- A domed shoulder shield for a toy robot; one design serves both sides, so 200,000 a year.
- Datum: centre of the shield's rim plane, on the axis of its mount. Depths run into the shoulder.
- The shoulder block is made of two halves that close round the mount from front and rear. Its opening is 8.3 × 13.5 mm, the long side fore and aft, with room to 10.7 deep.
- Inside, two walls stand 4.2 mm either side of the centre. They are 1.3 mm thick and run from the block's flat outer face, about 3 mm deep, to 8.15 deep.
- The shield must cover the block, which reaches 27.6 mm ahead of the centre and 21 mm behind.
- A child may pull it straight off or by its rim, with 90 N.
- Used indoors.

A radius of 29 mm covers the block's 27.6 mm with a little to spare. The dome rises 15 mm and is a thin ABS moulding, stiffened by three 1 mm ribs.

The block closes round the mount, so the mount can have solid hooks instead of springy clips. It is a hollow post of 8.2 × 13.2 mm with walls of 1.0 and 1.1 mm at its tip, which avoids a thick lump under the dome. Four hooks at its corners reach 2.1 mm sideways, behind the block's two walls. The notches above them need a slide on each side of the mould.

A straight 90 N puts 22.5 N on each hook. With the load 0.75 mm out from a root 1.1 wide and 2.2 high, bending is 22.5 × 0.75 × 6/(1.1 × 2.2²) = 19 MPa. A pull at the rim loads the hooks unevenly, and by themselves they would fail it. The shield tips about the far edge of the post's seat, 6.2 mm from the centre, so the two near hooks share 90 × (29 + 6.2)/(4.85 + 6.2) = 287 N. That is 143 N and 121 MPa on each, three times the 40 MPa or so that ABS bears. So the post's two long sides are also cemented to the block's ABS walls, over the full 13.2 × 5.1 mm. The cement is a two-part methacrylate adhesive without spacer beads, because a solvent cement shrinks as it dries and would leave voids in the 0.1 mm gap. It goes on the post just before the block closes, and the hooks hold the shield while it sets. The block can't be opened again. The joint carries (90 × 29/8.2 + 45)/(13.2 × 5.1) = 5.4 MPa in shear when the rim is pulled at the side: 4.7 from the lever and 0.7 from the pull itself. A pull at the front or rear twists each of the two joints, whose polar moment is 1123 mm⁴ and whose corners lie 7.08 mm from the middle: 90 × 29/2 × 7.08/1123 = 8.2 MPa. The worst pull comes 30° off the front or rear, with 8.2 × cos 30° + 4.7 × sin 30° + 0.7 = 10 MPa. ABS bears about 23 MPa in shear, and such an adhesive usually holds it until the plastic tears. The cemented shield is still to be tested with the pull at the rim, all round.

Two shallow notches in the rim are styling.

The model, in build123d:

```python
"""Shield."""

import math
from build123d import *

RIB_DRAFT = 0.6
FAR = 45  # beyond every wall
SHIELD = [(29, 0), (28.9, 2.3), (28.4, 2.5), (28.2, 3.5, 1.2), (25.8, 7.2, 9), (19.6, 10), (18.6, 10.3),
          (18.2, 11), (14, 13.7, 14), (8.8, 14.4), (8.5, 14.8), (0, 15)]
SHIELD_ROOM = [(27.8, -1), (27.3, 2.4, 1), (25, 6.3, 8), (18, 9.3), (13.6, 12.5, 12), (0, 13.7)]
SHIELD_POST = (8.2, 13.2)  # its long sides are also cemented to the block's walls
SHIELD_FIN = 2.1  # at the post's corners
SHIELD_SEAT = -2.7
SHIELD_NOTCH = (15, 1.3)  # width, depth
SHIELD_RIB = 1
SHIELD_RIB_L = 16
SHIELD_RIB_Z = (2.2, 3)
SHIELD_PLUG = -10.5
SHIELD_HOOK = -8.3


def spot(axes, *values):
    return Vector(*(values[axes.index(a)] for a in "xyz"))


def tan(angle):
    return math.tan(math.radians(angle))


def both(half):
    """A symmetric outline from its half."""
    other = [(-p[0], *p[1:]) for p in reversed(half) if p[0]]
    return [p for p in half if p[0] or len(p) > 2] + other


def oblong(u0, u1, v0, v1, radius=0):
    return [(u0, v0, radius), (u1, v0, radius), (u1, v1, radius), (u0, v1, radius)]


def outline(points, height, axes, inset=0, tilt=0):
    """A closed wire through corners, each with its radius, drawn in by inset."""
    turn = math.copysign(1, sum(a[0] * b[1] - a[1] * b[0] for a, b in zip(points, points[1:] + points[:1])))
    place = lambda p: spot(axes, p.real, p.imag, height + tilt * abs(p.imag))
    corners = []
    for before, here, after in zip(points[-1:] + points[:-1], points, points[1:] + points[:1]):
        p = complex(*here[:2])
        a, b = ((complex(*q[:2]) - p) / abs(complex(*q[:2]) - p) for q in (before, after))
        convex = math.copysign(1, turn * (b.conjugate() * a).imag)
        half = math.acos(max(-1, min(1, (a.conjugate() * b).real))) / 2
        middle = (a + b) / abs(a + b)
        p += middle * convex * inset / math.sin(half)
        if len(here) > 2 and here[2]:
            r = max(here[2] - convex * inset, 0.1)
            corners.append([p + a * r / math.tan(half), p + middle * r * (1 / math.sin(half) - 1), p + b * r / math.tan(half)])
        else:
            corners.append([p])
    edges = []
    for corner, following in zip(corners, corners[1:] + corners[:1]):
        if len(corner) > 1:
            edges.append(Edge.make_three_point_arc(*map(place, corner)))
        edges.append(Edge.make_line(place(corner[-1]), place(following[0])))
    return Wire(edges)


def pad(points, start, end, axes="xyz", draft=1, inset=0, edge=0):
    """An outline raised from start to end. It narrows by the draft, and may end in a chamfered edge."""
    if not draft and not edge:
        return Solid.extrude(Face(outline(points, start, axes, inset)), spot(axes, 0, 0, end - start))
    narrow = inset + tan(draft) * (abs(end - start) - edge)
    levels = [(start, inset), (end - math.copysign(edge, end - start), narrow)] + [(end, narrow + edge)] * bool(edge)
    return Solid.make_loft([outline(points, h, axes, i) for h, i in levels], ruled=True)


def turned(profile, axes="xyz", at=(0, 0), side=0):
    """A profile of (radius, height) revolved about the third axis; with side, only the half on that side of the second."""
    face = Face(outline(profile, 0, axes[0] + axes[2] + axes[1]))
    way = spot(axes, 1, 0, 0).cross(spot(axes, 0, side or 1, 0))
    return Solid.revolve(face, 180 if side else 360, Axis((0, 0, 0), way)).translate(spot(axes, *at, 0))


def shield_notches():
    width, depth = SHIELD_NOTCH
    return [pad(oblong(-width / 2, width / 2, s * (SHIELD[0][0] - 5), s * (SHIELD[0][0] + 4)), -0.5, depth, "xyz", 25) for s in (1, -1)]


def hook_notches():
    """The shoulder's halves close in these, between the post's seat and its hooks."""
    w, l = SHIELD_POST[0] / 2, SHIELD_POST[1] / 2
    return [pad(oblong(-l - 2, l + 2, SHIELD_HOOK, SHIELD_SEAT), s * w, s * FAR, "yzx", -RIB_DRAFT) for s in (1, -1)]


w, l, rim, crown = SHIELD_POST[0] / 2, SHIELD_POST[1] / 2, SHIELD[0][0], SHIELD[-1][1]
with BuildPart() as room:
    add(turned(SHIELD_ROOM + [(0, -1)]))
    add([pad(oblong(-SHIELD_RIB / 2 + s * (w - 1), SHIELD_RIB / 2 + s * (w - 1), 1 - rim, rim - 1), SHIELD_RIB_Z[0], crown + 1, "xyz", -RIB_DRAFT)
         for s in (1, -1)], mode=Mode.SUBTRACT)
    add(pad(oblong(-SHIELD_RIB_L, SHIELD_RIB_L, -SHIELD_RIB / 2, SHIELD_RIB / 2), SHIELD_RIB_Z[1], crown + 1, "xyz", -RIB_DRAFT),
        mode=Mode.SUBTRACT)
with BuildPart() as shield:
    add(turned(SHIELD + [(0, 0)]))
    add(room.part, mode=Mode.SUBTRACT)
    post = [(0, -l), (w + SHIELD_FIN, -l), (w + SHIELD_FIN, 1.1 - l), (w, 1.1 - l),
            (w, l - 1.1), (w + SHIELD_FIN, l - 1.1), (w + SHIELD_FIN, l), (0, l)]
    add(pad(both(post), SHIELD_PLUG, crown - 1.4, "xyz", -RIB_DRAFT))
    add(pad(oblong(1.1 - w, w - 1.1, 1 - l, l - 1, 0.4), SHIELD_PLUG - 1, crown - 1.7, "xyz", RIB_DRAFT), mode=Mode.SUBTRACT)
    add(hook_notches(), mode=Mode.SUBTRACT)
    add(shield_notches(), mode=Mode.SUBTRACT)

result = shield.part
```
